The right wing of a small unmanned aircraft ends in an open mouth between two ABS skins, 800 mm from the centre plane. An end piece must close it, finish the wing cleanly in the airflow and survive brushing grass at the end of each landing.

- Section at the mouth: chord 212 mm, leading edge 68 mm behind that of the wing root, 11 % thick, 2 % camber, trailing edge 2.1 mm thick.
- Skins: 1.0 mm above, 0.9 mm below. Inside, the last 18 mm before the mouth are free, except for a strip behind the leading edge that stops 10 mm short of it.
- The wing has to fit its transport case, so nothing may reach beyond 1,000 mm from the centre plane.
- Lift on the piece: about 6 N at 4 g.
- Mass this far out slows the roll, so keep it low.
- Yearly need: 150.

Closing the mouth, fairing the airflow and staying light call for a hollow, doubly curved body. Printed PA12 gives that in one piece, and it is tough enough for knocks from grass.

The body continues the wing's section and ends 900 mm out. Over those 100 mm the leading edge sweeps back 158 mm and the chord shrinks from 212 to 11 mm, so lift fades out gradually. The section also rises 7.5 mm, which lifts the edge away from the ground.

The wall is about 1 mm. The last 20 mm are solid, because the section is thin there and takes the knocks.

A spigot reaches 10 mm into the wing and is glued to both skins. With 6 N acting some 40 mm out, the bond is hardly loaded. The spigot has two openings with a post between them, and they also let the unsintered powder out.

The part in build123d (millimetres):

```python
"""Right tip."""

import functools
import math
from build123d import *

BOND = 0.2  # adhesive line on the inside of formed skins
SEAM = 0.09  # half the adhesive line between two formed halves
PRINT_WALL = 0.85
WING_AERIAL = (-154, 477)
FOOT_SPIGOT = 10
WING_X, WING_Z, INCIDENCE, DIHEDRAL = 769, 34, 4, 0.7
ROOT_Y, TIP_Y, HALF_SPAN = 78, 800, 900
ROOT_CHORD, TIP_CHORD, TIP_SWEEP = 308, 212, 68
WING_THICKNESS, WING_CAMBER = 0.11, 0.02  # NACA 2411
WING_EDGE = 2.1  # trailing edge of two skins
SKIN_WALL = {1: 1.0, -1: 0.9}
TIP = [(TIP_Y, -TIP_SWEEP, -TIP_SWEEP - TIP_CHORD, WING_THICKNESS, 0), (828, -77, -276, 0.105, 0.5), (848, -94, -269, 0.095, 2.5), (868, -130, -259, 0.08, 5.5), (885, -178, -248, 0.07, 7.5),
       (HALF_SPAN, -226, -237, 0.07, 7.5)]
SPIGOT = 10
MAIN_TUBE = (665, 38)
WING_DRAINS, DRAIN_D = [(-195, 495), (-181, 764)], 3  # x and y in the lower skin; they also let the closed wing breathe
WING_SCREW_Y = 250
WING_SCREW_DOWN = 16
BUSH_D = 11
AILERON_FROM, AILERON_TO, AILERON_CHORD, AILERON_LINK_Y, AILERON_HINGE_Z = 555, 775, 44, 665, 5.7
SERVO_WINDOW = (-38, 24, -43, 8)
POD_Y = 460
POD_SENSOR_X = -170
HINGE_GAP = 0.7
END_GAP = 2
AILERON_SERVO = (72, -5.3)
WING_AT = Pos(WING_X, 0, WING_Z) * Rot(X=DIHEDRAL) * Rot(Y=-INCIDENCE)
UP = (0, 0, 1)
DOWN = (0, 0, -1)
AHEAD = (1, 0, 0)
CUT = Mode.SUBTRACT


def smooth(rows, x):
    """The row at x, on curves that pass through the given rows without overshoot and run on straight past the ends."""
    rates = [[(v - u) / (b[0] - a[0]) for u, v in zip(a, b)] for a, b in zip(rows, rows[1:])]
    slopes = [rates[0], *([2 * p * q / (p + q) if p * q > 0 else 0 for p, q in zip(a, b)] for a, b in zip(rates, rates[1:])), rates[-1]]
    if not rows[0][0] < x < rows[-1][0]:
        k = 0 if x <= rows[0][0] else -1
        return [value + slope * (x - rows[k][0]) for value, slope in zip(rows[k], slopes[k])][1:]
    k = max(i for i, row in enumerate(rows) if row[0] <= x)
    h = rows[k + 1][0] - rows[k][0]
    t = (x - rows[k][0]) / h
    return [(1 + 2 * t) * (1 - t) ** 2 * a + t * (1 - t) ** 2 * h * p + t * t * (3 - 2 * t) * b + t * t * (t - 1) * h * q for a, b, p, q in zip(rows[k], rows[k + 1], slopes[k], slopes[k + 1])][1:]


def steps(start, end, count):
    return [start + (end - start) * k / count for k in range(count + 1)]


def curve(points):
    return Edge.make_spline(points, parameters=list(range(len(points))))


def strip(outer, inner):
    """The closed outline between two curves that run the same way."""
    return Wire([curve(outer), Edge.make_line(outer[-1], inner[-1]), curve(inner[::-1]), Edge.make_line(inner[0], outer[0])])


def facing(origin, way, x_dir=AHEAD):
    """The place at origin whose z points along way."""
    way = Vector(way).normalized()
    x_dir = Vector(x_dir if abs(way.dot(Vector(x_dir))) < 0.99 else UP)
    return Plane(origin, x_dir - way * x_dir.dot(way), way).location


def round_bar(d, z0, z1, mode=Mode.ADD):
    with Locations((0, 0, (z0 + z1) / 2)):
        Cylinder(d / 2, abs(z1 - z0), mode=mode)


def foil_points(y, lead, trail, thickness, face, depth=0.0, camber=0.0, edge=1.0, lift=0.0, start=0.0, end=1.0):
    """The upper (face 1) or lower (face -1) side of a four-digit section, depth under its outside, from start to end of the chord."""

    def skin(u):
        half = 5 * thickness * (0.2969 * u ** 0.5 - 0.126 * u - 0.3516 * u ** 2 + 0.2843 * u ** 3 - 0.1036 * u ** 4)
        mean = camber * ((0.8 * u - u * u) / 0.16 if u < 0.4 else (0.2 + 0.8 * u - u * u) / 0.36)
        return Vector(lead + (trail - lead) * u, y, lift + (lead - trail) * (mean + face * half) + face * u * edge / 2)

    def under(u):
        way = (skin(u + 1e-5) - skin(u - 1e-5)).normalized() if u > 1e-4 else Vector(0, 0, face)
        return skin(u) - Vector(way.Z, 0, -way.X) * face * depth

    return [under(root * root) for root in steps(start ** 0.5, end ** 0.5, 14)]


def foil(section, y, depth=0.0, start=0.0, end=1.0):
    """The closed outline of a wing, tail or fin section at y."""
    upper, lower = (section(y, face, depth, start, end) for face in (1, -1))
    if start:
        return strip(upper, lower)
    return Wire([curve(upper[::-1] + lower[1:]), Edge.make_line(lower[-1], upper[-1])])


def foil_body(section, stations, depth=0.0, start=0.0, end=1.0):
    return Solid.make_loft([foil(section, y, depth, start, end) for y in stations])


def wing_edges(y):
    """x of the leading and the trailing edge."""
    t = (y - ROOT_Y) / (TIP_Y - ROOT_Y)
    return -TIP_SWEEP * t, -TIP_SWEEP * t - ROOT_CHORD - (TIP_CHORD - ROOT_CHORD) * t


def wing_section(y, face, depth=0.0, start=0.0, end=1.0):
    return foil_points(y, *wing_edges(y), WING_THICKNESS, face, depth, WING_CAMBER, WING_EDGE, 0, start, end)


def wing_room(y, face, depth=0.0, start=0.0, end=1.0):
    """The same, with depth counted from the adhesive line inside the skins."""
    return wing_section(y, face, SKIN_WALL[face] + BOND + depth, start, end)


def wing_point(x, y, face, depth=0.0):
    lead, trail = wing_edges(y)
    return wing_section(y, face, depth, end=(lead - x) / (lead - trail))[-1]


def tip_section(y, face, depth=0.0, start=0.0, end=1.0):
    lead, trail, thickness, lift = smooth(TIP, y)
    return foil_points(y, lead, trail, thickness, face, depth, WING_CAMBER, WING_EDGE - (y - TIP_Y) / 100, lift, start, end)


def hinge_place(trailing_edge, chord, start, end, link_y, z):
    """On the hinge line at the pushrod: x ahead, y outboard along the hinge."""
    sweep = math.atan2(trailing_edge(start) - trailing_edge(end), end - start)
    return Pos(trailing_edge(start) + chord - (link_y - start) * math.tan(sweep), link_y, z) * Rot(Z=math.degrees(sweep))


AILERON_AT = hinge_place(lambda y: wing_edges(y)[1], AILERON_CHORD, AILERON_FROM, AILERON_TO, AILERON_LINK_Y, AILERON_HINGE_Z)
AILERON_SPAN = (AILERON_FROM - AILERON_LINK_Y, AILERON_TO - AILERON_LINK_Y)


def on_wing(x, y, face):
    """The place on the upper or lower skin whose z points out."""
    point = wing_point(x, y, face)
    return facing(point, point - wing_point(x, y, face, 1))


WING_SCREW_AT = facing((MAIN_TUBE[0], WING_SCREW_Y, MAIN_TUBE[1] - WING_SCREW_DOWN), DOWN)
AERIAL_AT = on_wing(*WING_AERIAL, 1) * Pos(0, 0, 0.02)


def skin_cuts(face):
    """In plan: the aileron's bay, and in the lower skin the servo's window."""
    with BuildSketch() as cuts:
        with Locations(Location(tuple(AILERON_AT.position)[:2], AILERON_AT.orientation.Z)):
            with Locations((HINGE_GAP - 30, sum(AILERON_SPAN) / 2)):
                RectangleRounded(60, AILERON_TO - AILERON_FROM + 2 * END_GAP, 2.2)
            if face < 0:
                rear, front, inner, outer = SERVO_WINDOW
                with Locations((AILERON_SERVO[0] + (rear + front) / 2, (inner + outer) / 2)):
                    RectangleRounded(front - rear, outer - inner, 3)
    return cuts.sketch


def skin_holes(face, hand):
    """Drilled holes, as on the left wing: the place on the outside and the diameter."""
    if face > 0:
        return [(AERIAL_AT, FOOT_SPIGOT + 0.2)]
    drains = [(on_wing(x, y, -1), DRAIN_D) for x, y in WING_DRAINS]
    return [(WING_AT.inverse() * WING_SCREW_AT * Pos(0, 0, 2.5), BUSH_D + 0.2), *drains] + [(on_wing(POD_SENSOR_X + 30, POD_Y, -1), 6)] * (hand < 0)


def skin(face, hand):
    def outline(y, depth):
        *points, edge = wing_section(y, face, depth)
        return [Vector(p.X, y, face * max(face * p.Z, SEAM)) for p in points] + [Vector(wing_edges(y)[1], y, edge.Z)]

    with BuildPart() as half:
        add(Solid.make_loft([strip(outline(y, 0), outline(y, SKIN_WALL[face])) for y in (ROOT_Y, TIP_Y)]))
        extrude(skin_cuts(face), amount=30, both=True, mode=CUT)
        for place, d in skin_holes(face, hand):
            with Locations(place):
                round_bar(d, -5, 5, CUT)
    return half.part


@functools.cache
def make_left_tip():
    """Raked, with the underside rising to the edge; its spigot is bonded between the skins."""
    with BuildPart() as tip:
        add(foil_body(tip_section, steps(TIP_Y + 0.15, HALF_SPAN, 20)))
        add(foil_body(wing_room, (TIP_Y - SPIGOT, TIP_Y + 1), 0.03, end=0.92))
        add(foil_body(tip_section, steps(TIP_Y + 2, HALF_SPAN - 20, 16), PRINT_WALL + 0.15, 0.05, 0.9), mode=CUT)
        for start, end in ((0.06, 0.42), (0.44, 0.86)):
            add(foil_body(wing_room, (TIP_Y - SPIGOT - 1, TIP_Y + 3), PRINT_WALL, start, end), mode=CUT)
    return tip.part


left = make_left_tip()

with BuildPart() as right:
    add(left.mirror(Plane.XZ))

result = right.part
```
